A drone's rotor arm folds at a hinge, and one hand-turned piece must lock it straight. 1,600 a year. X runs outward along the arm from its fork.

The fixed half has an M42 x 2 outside thread from X 40 to 54 and is 39.6 mm round beyond it. The two halves butt at X 66, and the hinge's knuckles reach X 72.5. The moving half is 39.6 mm round up to X 80, tapers to 35 mm at X 84 and goes on as a 35 mm tube. An O-ring groove at X 92, 31.8 mm at its floor, holds a ring of 2 mm section. A clip on the tube at X 140 ends the travel.

When locked, the halves must be pulled together and the joint bridged: the rotor's lift bends it with 79 N·m. Before folding, the piece must slide clear of the knuckles and stay on the arm. Vibration must not loosen it. Muddy gloves, pesticide spray.

A union nut does both jobs: it pulls on the taper behind the collar, and as a tube it bridges the joint. It is round throughout, so I turn it from thick 6061-T6 tube and hard anodise it, as the thread is used daily.

It runs from X 42 to 100. The first 12 mm are threaded, so six turns free it, and it then slides until it has moved 40 mm. Its inner end is then at X 82, past the knuckles. A relief ends the thread, and a 39.84 mm bore follows the halves with 0.12 mm a side.

An inner cone matches the taper. Beyond it a 35.2 mm bore squeezes the O-ring, whose friction holds the sleeve against vibration. If the sleeve took all 79 N·m, its section of 44.5 over 39.84 mm would see about 25 MPa.

The inner 24 mm are 47 mm across, for gloves; their knurl isn't drawn.

The part in FreeCAD (millimetres):

```python
"""Lock sleeve."""

import FreeCAD as App
import Part
from FreeCAD import Vector

LEAD = 0.5
HINGE_D = 39.6
LOCK_D, LOCK_PITCH, LOCK_END, RELIEF_D, RELIEF_L = 42, 2, 54, 42.4, 4  # M42 x 2 on the fixed half
COLLAR_END = 80
CONE_END = 84
SLEEVE_D = 47
SLEEVE_START = 42
SLEEVE_END = 100
SLEEVE_BAND = 24
SLEEVE_PLAY = 0.2
TUBE_D = 35


def turned(outside, inside):
    """Revolves a section given as (diameter, place along the axis) points, both lists rising."""
    points = [Vector(x, 0, d / 2) for d, x in [*outside, *inside[::-1]]]
    section = Part.Face(Part.makePolygon(points + points[:1]))
    return section.revolve(Vector(0, 0, 0), Vector(1, 0, 0), 360)


def on_cone(d):
    """The point of that diameter on the cone behind the moving half's collar."""
    return d, CONE_END - (CONE_END - COLLAR_END) * (d - TUBE_D) / (HINGE_D - TUBE_D)


SLEEVE_BORE = LOCK_D - 1.08 * LOCK_PITCH  # the thread's core runs on over the knuckle
SLEEVE_OUTSIDE = [
    (SLEEVE_D - 1, SLEEVE_START), (SLEEVE_D, SLEEVE_START + LEAD), (SLEEVE_D, SLEEVE_START + SLEEVE_BAND), (SLEEVE_D - 2.5, SLEEVE_START + SLEEVE_BAND + 1),
    (SLEEVE_D - 2.5, SLEEVE_END - 1), (SLEEVE_D - 4.5, SLEEVE_END)]
SLEEVE_INSIDE = [
    (LOCK_D + 2 * LEAD, SLEEVE_START), (LOCK_D, SLEEVE_START + LEAD), (LOCK_D, LOCK_END), (RELIEF_D, LOCK_END), (RELIEF_D, LOCK_END + RELIEF_L),
    (SLEEVE_BORE, LOCK_END + RELIEF_L), on_cone(SLEEVE_BORE), on_cone(TUBE_D + SLEEVE_PLAY), (TUBE_D + SLEEVE_PLAY, SLEEVE_END)]

sleeve = turned(SLEEVE_OUTSIDE, SLEEVE_INSIDE)

result = sleeve
Part.show(result)
```
